In a laboratory turntable, a sprung sheet-steel carrier presses the drive motor's wheel against the rim. This piece is the carrier's hinge. Measure downward from the face of the plastic boss from which it hangs.
- The boss holds an M4 thread on the hinge axis.
- The carrier's upper leaf lies at 0.6 to 2.1 mm and its lower leaf at 26.6 to 28.1 mm. Both have 8.2 mm holes.
- The carrier must swing 8.6° freely after the fixing is fully tightened, and may not drop off.
- Wheel and spring pull at different heights, which tilts the carrier with 0.2 N m. The wheel's grip pulls 6 N toward or away from the hinge, 28 mm above the datum.
- It runs dry, indoors. It swings out when the rack is changed, and in work it rocks by up to 1.6° as the wheel follows a rim that runs out by up to 1 mm.
- 2,000 a year.

The hinge has to be tight on the boss and loose in the carrier. A sleeve does both: an M4 screw clamps it end to end, and the leaves turn on its outside.

It is 8 mm across, which gives 0.2 mm of play in the leaves. Its plain length is 28.1 mm, from the boss to the underside of the lower leaf, so the carrier keeps 0.6 mm of lift however hard the screw is pulled. A flange 12 mm across and 1.5 mm thick carries the lower leaf. The 4.5 mm bore clears the screw.

The tilt of 0.2 N m over the 26 mm between the leaves puts about 8 N on each, and the grip 6 × 55 / 26 = 13 N on the upper one, which is little for a slow hinge. Brass runs dry on zinc-coated steel and is quickly turned, drilled and parted off from bar. The upper end has a 0.3 mm chamfer to enter the leaves.

The part in build123d (millimetres):

```python
"""Pivot sleeve. z points up, and the boss's face, from which the brief measures downward, is at z = 66.1."""

from build123d import *

SHEET = 1.5
MOTOR_Z = 64
PIVOT_D = 8
CARRIER_LUG_Z = 38
PIVOT_Z, PIVOT_TOP, PIVOT_FLANGE = CARRIER_LUG_Z - 1.5, MOTOR_Z + SHEET + 0.6, 12


def turned(profile, place=Location(), mode=Mode.ADD):
    """Revolves (radius, z) corners about the z of place."""
    with BuildSketch(Plane(place * Plane.XZ.location)) as section:
        Polygon(*profile, align=None)
    revolve(section.sketch, Axis(place.position, Plane(place).z_dir), mode=mode)


r = PIVOT_D / 2
with BuildPart() as sleeve:
    turned([(2.25, PIVOT_Z), (PIVOT_FLANGE / 2, PIVOT_Z), (PIVOT_FLANGE / 2, CARRIER_LUG_Z), (r, CARRIER_LUG_Z), (r, PIVOT_TOP - 0.3), (r - 0.3, PIVOT_TOP), (2.25, PIVOT_TOP)])

result = sleeve.part
```
